A robot carries five file boxes in an open-fronted bin on its tower, and this part forms the bin's back and roof and hangs the bin on the tower. With y = 0 on the tower's face, z = 0 at the bin's foot and x = 0 in its middle, the side walls stand 310 mm apart inside and end 259 mm up, where they reach 200 mm out; the floor's top is at z = 12 mm, with 2 mm bends at its sides, and the tower has M5 threads at x = ±124 mm, z = 50 and 210 mm. Six dividers 6 mm thick stand at 60 mm pitch from x = −150 mm, with tabs 30 mm high centred at z = 70 and 180 mm to be held in the back; full boxes weigh 125 N together and pass the front edge with their tops at up to z = 246.7 mm, and 200 are needed a year.

Back, roof and a stiff front edge can be one sheet with two bends. I use 2 mm 5052, which bends and welds well, cut by laser with all its openings.

- It is 310 mm wide, so it fits between the side walls and is welded to them. The outer slots leave only 1.85 mm of sheet at each edge, so the back is welded above, between and below them, never beside them.
- The back ends at z = 14 mm, just above the floor's 2 mm bends, so its square corners don't foul them.
- The roof reaches 201 mm out. A 10 mm lip turns down along the front's slope and stiffens the free edge. It ends at z = 249.5 mm, 2.8 mm over the highest box; a 14 mm lip would end at z = 245.5 mm, 1.2 mm too low, and that box would strike it. So short a lip needs a tight bend: 2 mm inside radius leaves 7.3 mm of it flat, where 6 mm would leave 4.2 mm, too little to rest on the die. The bend between back and roof has the same radius, so one set of tools makes both.
- Twelve slots of 6.3 × 31.4 mm take the dividers' tabs with a little play for adhesive.
- Four 5.5 mm holes meet the tower's threads. With the boxes' weight about 164 mm out, the upper pair shares 125 × 164 / 160 = 128 N, a light load for M5.

The outlines are brushed before bending, because hands and boxes pass them.

The model, in CadQuery:

```python
"""Bin hood."""

import math
import cadquery as cq

CLEAR = {2: 2.4, 2.5: 2.9, 3: 3.4, 4: 4.5, 5: 5.5, 6: 6.6, 8: 9}
EDGE_BREAK = 0.3  # on the panels' outlines, and on the larger openings
BIN_H = 260
BIN_LOW = 272
BIN_HIGH = 202
BIN_INSIDE = 310
BIN_T = 2
BIN_FLOOR = 12
BIN_LIP = 10  # it ends 2.8 over the highest box
BIN_SCREWS = [(x, z) for x in (-124, 124) for z in (50, 210)]
SLOTS, SLOT_PITCH, DIVIDER_T, DIVIDER_TABS, TAB_H = 5, 60, 6, (70, 180), 30  # SLOTS counts the places for boxes, between the dividers
DIVIDERS = [SLOT_PITCH * (k - SLOTS / 2) for k in range(SLOTS + 1)]

BIN_LEAN = math.atan((BIN_LOW - BIN_HIGH) / BIN_H)


def bin_front(z):
    """How far a bin stands out at this height."""
    return BIN_LOW - z * math.tan(BIN_LEAN)


def make_bin_hood():
    """Back, roof and lip."""
    corner = bin_front(BIN_H) - 1
    lip_y, lip_z = corner + BIN_LIP * math.tan(BIN_LEAN), BIN_H - BIN_LIP

    # the bent sheet
    hood = (
        cq.Workplane("YZ")
        .polyline([
            (lip_y, lip_z),
            (corner, BIN_H),
            (0, BIN_H),
            (0, BIN_FLOOR + BIN_T),
            (BIN_T, BIN_FLOOR + BIN_T),
            (BIN_T, BIN_H - BIN_T),
            (corner - BIN_T * math.tan(math.pi / 4 - BIN_LEAN / 2), BIN_H - BIN_T),
            (lip_y - BIN_T * math.cos(BIN_LEAN), lip_z - BIN_T * math.sin(BIN_LEAN)),
        ])
        .close()
        .extrude(BIN_INSIDE / 2, both=True)
    )
    hood = hood.edges("|X").edges(">>Z[-2]").fillet(BIN_T)  # inside the bends
    hood = hood.edges("|X").edges(">>Z[-1]").fillet(2 * BIN_T)  # outside the bends

    # slots for the dividers' tabs
    tabs = (
        cq.Workplane("XZ")
        .pushPoints([(x, z) for x in DIVIDERS for z in DIVIDER_TABS])
        .rect(DIVIDER_T + 0.3, TAB_H + 1.4)
        .extrude(-BIN_T)
        .edges("|Y")
        .fillet(0.5)
    )
    hood = hood.cut(tabs)

    def on_rim(edge):
        """Whether an edge bounds a face of the sheet, and is neither across its thickness nor along a bend."""
        across = abs(edge.Length() - BIN_T) < 0.01
        along_bend = edge.Length() > BIN_INSIDE - 1 and edge.Center().z > lip_z + 1
        return not across and not along_bend

    hood = hood.edges().filter(on_rim).chamfer(EDGE_BREAK)

    # screw holes, left sharp
    screws = cq.Workplane("XZ").pushPoints(BIN_SCREWS).circle(CLEAR[5] / 2).extrude(-BIN_T)
    return hood.cut(screws)


result = make_bin_hood()
```
